On each side of a rover's body the cables to the legs leave through a tall slot between two frame posts. The slot has to be shut against sand, and the cables held so that they don't chafe.

- Posts: 20 mm square and upright, their centres 26 mm to either side of the slot's middle, so 32 mm is open between them. The part lies on their inboard faces.
- Heights are from the suspension's pivot axis. The rail below ends at −49 mm and the rail above begins at 190 mm.
- Cables, all on the slot's middle line: 9 mm at −2, 9 mm at 18, two of 3.5 mm side by side at 50, 10 mm at 84.
- The cables come with plugs fitted, up to 16 x 14 mm, which must pass.
- Sun, dust and constant small movement. Two a year.

Something soft can shut the slot and grip the cables at once, so this is a flat piece of 3 mm EPDM, which stands sun and weather. Two pieces don't pay for a mould or a die, so they are laser-cut from sheet.

The sheet is 72 mm wide. It covers both posts fully and has a 20 mm strip on each for glue. It runs from −48 to 189 mm, which leaves 1 mm to each rail.

Each hole is 1 mm smaller than what it holds: 8, 8, 6 and 9 mm from the bottom up. The two thin leads, 7 mm wide together, share the 6 mm hole. A hole of the cable's own diameter wouldn't squeeze it, and the cable would move and chafe there.

A slit from −2 to 84 mm joins all four holes. The rubber bends open there to let a plug through, then springs back. The slit is a single pass of the laser, which takes away about 0.2 mm. The model shows that width, but the cutter gets one line. A slit 2 mm wide would stand open over some 60 mm between the holes, and let in sand as well as fine dust.

The rubber alone doesn't keep all sand out. There are gaps of about 2 mm beside the thin leads and 1 mm at each rail, and the cables part the slit by up to 1 mm next to them. So once the cables are in, an elastic sealant that holds on EPDM fills all these gaps. Whoever changes a cable later has to cut the sealant there and fill the gap again.

The model, in OpenSCAD:

```openscad
// Loom grommet. It shuts the slot between two posts, and grips the looms; their plugs pass through its slit.
// Once the looms are in, elastic sealant fills the gaps at the rails, beside the thin leads and in the slit.
//
// Drawn flat: x runs from the slot's middle, y is the height from the pivot axis, and z is the thickness.

$fn = 96;

DIFF_POSTS = 26;
TUBE = 20;
BELLY = -69;
TOP = 210;
LOOM_HOLES = [  // height, width of what passes through
    [-2, 9],    // rear wheel
    [18, 9],    // front wheel
    [50, 7],    // middle wheel
    [84, 10],   // rear servo
];
LOOM_GROMMET = 3;
LOOM_SQUEEZE = 1;  // each hole is this much smaller than what it holds
LOOM_SLIT = 0.2;  // what the laser takes away in a single pass; cut as one line

module rectangle(x0, x1, y0, y1, radius = 0) {
    offset(r = radius)
        offset(delta = -radius)
            translate([x0, y0])
                square([x1 - x0, y1 - y0]);
}

half = DIFF_POSTS + TUBE / 2;
heights = [for (hole = LOOM_HOLES) hole[0]];

linear_extrude(height = LOOM_GROMMET)
    difference() {
        rectangle(-half, half, BELLY + TUBE + 1, TOP - TUBE - 1, 3);
        rectangle(-LOOM_SLIT / 2, LOOM_SLIT / 2, min(heights), max(heights));
        for (hole = LOOM_HOLES)
            translate([0, hole[0]])
                circle(d = hole[1] - LOOM_SQUEEZE);
    }
```
